The electrics of a sparring machine sit in a box on the back of its 210 mm wide wooden post, and this is the box's fixed half, ten a year, for indoor use. From the centre of its back, x to the right and y up in mm, it is held by 4.2 mm screws at (-80, -198), (80, -70), (-80, 70) and (80, 70), and carries a 0.76 kg power supply on M4 screws at x -61 and -11, y -137 and 13, a circuit board on six 4.2 mm press-in standoffs at x -85, 0 and 85, y 114 and 207, and an M4 earth stud at (73.5, -120), while cables enter through a 30 mm bushing at (64.5, -10). Behind the box the post has 12 mm holes for the heads of the supply's screws, and a 40 mm hole for the bushing. A snap-in mains inlet, made for exactly 2 mm of panel and a 47.5 x 27.5 mm cut-out, faces down at x 62, 44 mm off the back, and a removable cover takes M4 screws from both sides at y -170 and 170, 14 mm off the back.

The inlet decides the sheet: its snaps grip only a 2 mm panel. I choose aluminium 5052, which bends round a 2 mm radius without cracking, doesn't rust, earths well and spreads the supply's heat. It is laser-cut with all its holes and bent four times.

The back is 202 by 440 mm, so the box stays within the post's width even with a cover round it. The two ends stand 86 mm high. The lower one carries the inlet. Both are 190 mm wide and close the box but for a 6 mm slot at each side, too narrow for a 12 mm test finger. The long sides are only 22 mm lips, just enough for press-in M4 nuts, so with the cover off the wiring lies open from both sides.

Lips and ends stop 6 mm short of the corners. The bends then don't run into each other, and no corner needs welding. The supply's screws enter from behind, so they go in before the box is fixed to the post.

CAD program (CadQuery, mm):

```python
"""Chassis."""

import cadquery as cq

RISER_AT = (-64.5, 42)
BOX_W = 202
BOX_L = 440
BOX_H = 86
BOX_T = 2
BOX_LIP = 22
BOX_SCREWS = [(-80, -198), (80, -70), (-80, 70), (80, 70)]
COVER_SCREW_Y, COVER_SCREW_Z = (-170, 170), 14
SUPPLY_AT, GROMMET_AT, EARTH_AT, INLET_AT = (-36, -62), (-RISER_AT[0], -10), (73.5, -120), (62, 44)
BOARD_Y = 152
BOARD_HOLES = [(x, y) for x in (-85, 0, 85) for y in (-38, 55)]
POWER_SUPPLY_ENCLOSED_HOLES = [[-75.0, -25.0], [-75.0, 25.0], [75.0, -25.0], [75.0, 25.0]]  # threaded holes in the base, x and y
IEC_INLET_SWITCH_CUT_W = 27.5  # cut-out width
IEC_INLET_SWITCH_CUT_H = 47.5  # cut-out height
IEC_INLET_SWITCH_CUT_R = 2  # largest corner radius of the cut-out
GROMMET_HOLE = 30
STANDOFF_HOLE = 4.2
CLINCH_HOLE = 5.4

relief = 3 * BOX_T
lips = (
    cq.Workplane("XY")
    .box(BOX_W, BOX_L - 2 * relief, BOX_LIP, centered=(True, True, False))
    .edges("|Y and <Z")
    .fillet(2 * BOX_T)
    .faces(">Z or |Y")
    .shell(-BOX_T)
)
ends = (
    cq.Workplane("XY")
    .box(BOX_W - 2 * relief, BOX_L, BOX_H, centered=(True, True, False))
    .edges("|X and <Z")
    .fillet(2 * BOX_T)
    .faces(">Z or |X")
    .shell(-BOX_T)
)

screws = BOX_SCREWS + [(SUPPLY_AT[0] + y, SUPPLY_AT[1] + x) for x, y in POWER_SUPPLY_ENCLOSED_HOLES]
base_holes = (
    cq.Workplane("XY")
    .pushPoints(screws)
    .circle(2.25)
    .pushPoints([GROMMET_AT])
    .circle(GROMMET_HOLE / 2)
    .pushPoints([EARTH_AT])
    .circle(2)
    .pushPoints([(x, BOARD_Y + y) for x, y in BOARD_HOLES])
    .circle(STANDOFF_HOLE / 2)
    .extrude(BOX_T)
)
inlet = (
    cq.Workplane("XZ", origin=(INLET_AT[0], -BOX_L / 2, INLET_AT[1]))
    .rect(IEC_INLET_SWITCH_CUT_H, IEC_INLET_SWITCH_CUT_W)
    .extrude(-BOX_T)
    .edges("|Y")
    .fillet(IEC_INLET_SWITCH_CUT_R)
)
cover_holes = (
    cq.Workplane("YZ")
    .pushPoints([(y, COVER_SCREW_Z) for y in COVER_SCREW_Y])
    .circle(CLINCH_HOLE / 2)
    .extrude(BOX_W, both=True)
)

result = lips.union(ends).cut(base_holes).cut(inlet).cut(cover_holes)
```
